- Purpose: let a class R fuse into its clip and keep every plain fuse of the same size out, without any action by the user.
- Sizes are from the top face of the clip's foot and its M5 screw.
- Both fuses have 27 mm ferrules. With the fuse seated, the axis is 24.8 mm up. Class R has a groove 22.7 mm in diameter and 2.6 mm wide, which can be set 10.5 mm below the screw.
- The clip's foot is flat over 12.8 mm and ends 9 mm below the screw. The clip's arms flare to tips about 36 mm up.
- Ribs on the base beneath, 20.4 mm apart, rise 5.3 mm above the datum and reach the plane of the groove.
- The clip's screw and nut can hold the part too.
- Someone may force a plain fuse with 300 N, half of it at this end. It must not touch the clip.
- Dry indoor air, 40 °C. Three per unit, 6,000 a year.

Only the groove tells the two fuses apart, so I put a fork in its plane. It carries no current, and plain DC01 does. The fork is laser-cut from 1.5 mm sheet, bent once and zinc-plated. That thickness enters the 2.6 mm groove with 1.1 mm to spare.

The slot is 23.5 mm wide. It passes the 22.7 mm groove with 0.4 mm each side and stops a 27 mm ferrule. The prongs end 35.8 mm up. A plain ferrule rests on their rounded tips, about 2 mm clear of the clip's arms.

A round ferrule wedges the prongs apart, and the bending grows towards their roots. They therefore widen from 4.1 mm at the top to 5.8 at the height of the fuse axis. The push is still to be tested.

The foot is 12 mm wide to lie on the flat of the clip, with a 5.5 mm hole for its screw. The upright stands 0.75 mm beyond the clip's edge. Its lower edges slope upward and pass about 0.5 mm over the ribs.

The part in OpenSCAD (millimetres):

```openscad
// Rejector. Fork on each load clip. It enters the groove of a class R fuse, and holds a plain class H or K ferrule off the clip.

$fn = 96;

T = 1.5;
GROOVE_D = 22.7;
CLIP_T = 1.2;
CLIP_W = 14;
CLIP_OFFSET = 2;
FUSE_H = 26;

back = -CLIP_OFFSET - CLIP_W / 2 - T;
axis = FUSE_H - CLIP_T;
w = GROOVE_D / 2 + 4.5;
top = axis + 11;
slot_d = GROOVE_D + 0.8;
tip_r = 1.5;
taper = atan(4 / (top - 10));
eps = 0.01;

// Points of an arc around c, from angle a to angle b.
function arc(c, r, a, b, n = 24) =
    [for (i = [0:n]) let (t = a + (b - a) * i / n) c + r * [cos(t), sin(t)]];

// The points of a right half, followed by their mirror images.
function both_sides(half) =
    concat(half, [for (i = [len(half) - 1:-1:0]) [-half[i].x, half[i].y]]);

// Section of the bent sheet, with an inside radius of T.
module bent() {
    bend = [back + 1.5 * T, 2 * T];
    polygon(concat(
        [[5.5, 0]],
        arc(bend, 2 * T, 270, 180),
        [[back - T / 2, 8], [back + T / 2, 8]],
        arc(bend, T, 180, 270),
        [[5.5, T]]
    ));
}

module prongs() {
    difference() {
        // tapered prongs, which a hand can't wedge apart
        polygon(both_sides(concat(
            [[6, 4], [w + 4, 10]],
            arc([w - tip_r * tan(45 - taper / 2), top - tip_r], tip_r, taper, 90),
            arc([slot_d / 2 + tip_r, top - tip_r], tip_r, 90, 180)
        )));
        hull()
            for (y = [axis, axis + 20])
                translate([0, y]) circle(d = slot_d);
    }
}

module fork() {
    difference() {
        union() {
            rotate([90, 0, 90])
                linear_extrude(12, center = true) bent();
            translate([0, back, 0]) rotate([90, 0, 0])
                linear_extrude(T, center = true) prongs();
        }
        translate([0, 0, -eps]) cylinder(h = T + 2 * eps, r = 5.5 / 2);
    }
}

fork();
```
